- A bright metal line that frames the front of a table radio, seen from across the room.
- It lies on the flat front rim of a cream polystyrene bezel. The bezel's outer edge is 299 mm wide at the top, 278 mm at the bottom and 189 mm high, with corner radii of 15 mm (top) and 14 mm (bottom). Its sides bow out 0.8 mm.
- Measured inwards from that edge, the rim is flat from 1.3 to 4.8 mm. The bezel may be grooved up to 1.2 mm deep to locate the line.
- A brass tube, 14 mm long with a 2.3 mm bore, sits at the middle of the bottom run and can hide one joint.
- Load: only dusting and polishing. Dry living room.
- 50,000 a year.

The line must follow a closed outline with one hidden joint, so I make it from a single brass C260 wire, bent to shape, polished and lacquered.

The wire is 2.2 mm thick, which slides into the tube's 2.3 mm bore. Its centreline runs 2.7 mm inside the bezel's edge, so it stays on the flat part of the rim. The centreline also lies in the plane of the rim's face: half the wire sinks into a groove, where cement holds it, and 1.1 mm stands proud to catch the light.

The corners follow the bezel at centreline radii of 12.3 and 11.3 mm, over five times the wire's thickness, so they bend easily. The ends stop 0.5 mm apart at the middle of the bottom run. A wire that comes out slightly long over its 0.9 m still closes, and the tube covers the gap.

CAD program (CadQuery, mm):

```python
"""Outer bead, upright as on the radio.

x = 0 is the bezel's middle, z = 0 the table, 15 mm below the bezel's bottom edge.
y runs to the rear, and the rim's face lies at y = -2.5.
"""

import math
import cadquery as cq

BEZEL = (204, 15, 149.5, 139, 15, 14, 0.8)
RIM_Y = -2.5
BEAD_D = 2.2
BEAD_INSET = 2.7


def front(y):
    """The upright plane at depth y, facing the listener."""
    return cq.Plane.named("XZ", origin=(0, y, 0))


def shrunk(shape, by):
    top, bottom, wide, narrow, r_top, r_bottom, bow = shape
    return top - by, bottom + by, wide - by, narrow - by, r_top - by, r_bottom - by, bow


def outline(shape, y):
    """One of the rounded, tapering outlines as a face at depth y."""
    top, bottom, wide, narrow, r_top, r_bottom, bow = shape
    wire = (
        cq.Workplane("XY")
        .moveTo(-narrow, bottom)
        .lineTo(narrow, bottom)
        .sagittaArc((wide, top), -bow)
        .lineTo(-wide, top)
        .sagittaArc((-narrow, bottom), -bow)
        .close()
        .val()
    )
    face = cq.Face.makeFromWires(wire)
    face = face.fillet2D(r_top, sorted(face.Vertices(), key=lambda v: v.Y)[-2:])
    face = face.fillet2D(r_bottom, sorted(face.Vertices(), key=lambda v: v.Y)[:2])
    return face.moved(front(y).location)


def bead_path(shape, y, gap):
    """An outline as the path of a wire whose ends lie at -gap and +gap on the bottom run."""
    bottom, *others = sorted(outline(shape, y).Edges(), key=lambda e: e.Center().z)
    ends = [
        cq.Edge.makeLine(cq.Vector(math.copysign(gap, v.X), y, v.Z), cq.Vector(v.X, v.Y, v.Z))
        for v in sorted(bottom.Vertices(), key=lambda v: v.X)
    ]
    return cq.Wire.assembleEdges(ends + others)


def outer_bead_path():
    return bead_path(shrunk(BEZEL, BEAD_INSET), RIM_Y, 0.25)


path = outer_bead_path()
d = BEAD_D

result = (
    cq.Workplane("YZ", origin=path.startPoint().toTuple())
    .circle(d / 2)
    .sweep(cq.Workplane(obj=path), transition="transformed")
)
```
